For a drone's tilting camera we need a front panel, 500,000 a year, that carries the 22 g camera module and keeps its lenses off a table when the camera is laid face down. Taking the tilt axis on the middle plane as datum, the housing behind ends in an open rim 11.7 mm ahead, 40 mm wide and 41 mm high with 1.2 mm walls, and a round motor well of 10.7 mm outer radius about the axis bulges into it from each side. The module's face lies on that same plane, and its lens barrels stand 2.2 mm forward of it: 12 mm across at 9 mm above the axis and 14 mm across at 8 mm below; the camera works outdoors and sees up to 3.3 g.

The lenses set the depth. Their barrels stand 2.2 mm forward, so the panel is 2.8 mm thick at its rim, which meets the table 0.6 mm before they do. Inside the rim the face is sunk by 1.2 mm with sloping sides, which leaves 1.6 mm of plastic round the lenses.

The two openings are 0.1 mm larger than the barrels, so they place the module, which is glued to the back. Between them remains a web of 3.9 mm.

PC-ABS is moulded here with its parting at the back face. Two lips, 1.5 mm long, enter the housing at top and bottom and line up its halves for gluing. They are broken off for 14 mm at each side, where they would run into the motor wells. The front edge is rounded to 1.6 mm.

The model, in CadQuery:

```python
"""Camera bezel."""

import cadquery as cq

WALL = 1.2
PLAY = 0.2
CAMERA_HALF = 20
CAMERA_H = 41
CAMERA_FRONT = 14.5
CAMERA_EDGE = 8.5
BEZEL_T = 2.8
LENSES = [(9, 12), (-8, 14)]  # height and diameter of the tele and the wide lens
SERVO_D = 18

BEZEL_Y = BEZEL_T - CAMERA_FRONT


def rounded(width, height, radius):
    return cq.Sketch().rect(width, height).vertices().fillet(radius)


def make_camera_bezel():
    back = cq.Workplane("XZ", origin=(0, BEZEL_Y, 0))
    bezel = (
        back.placeSketch(rounded(2 * CAMERA_HALF, CAMERA_H - PLAY, CAMERA_EDGE))
        .extrude(BEZEL_T)
        .faces("<Y")
        .edges()
        .fillet(1.6)
    )
    recess = (
        cq.Workplane("ZX", origin=(0, -CAMERA_FRONT, 0))
        .placeSketch(rounded(CAMERA_H - 5, 2 * CAMERA_HALF - 5, CAMERA_EDGE - 2.5))
        .extrude(1.2, taper=20)
    )
    bezel = bezel.cut(recess)

    # two lips align the shells
    width, height = 2 * (CAMERA_HALF - WALL) - PLAY, CAMERA_H - 2 * WALL - 0.6
    inside = back.placeSketch(
        rounded(width - 2 * WALL, height - 2 * WALL, CAMERA_EDGE - 2 * WALL)
    ).extrude(-1.5)
    lips = (
        back.placeSketch(rounded(width, height, CAMERA_EDGE - WALL))
        .extrude(-1.5)
        .cut(inside)
        .cut(back.rect(2 * CAMERA_HALF, SERVO_D - 4).extrude(-1.5))
    )
    bezel = bezel.union(lips)

    for z, d in LENSES:
        bezel = bezel.cut(
            cq.Workplane("XZ").center(0, z).circle((d + 0.1) / 2).extrude(CAMERA_FRONT)
        )
    return bezel


result = make_camera_bezel()
```
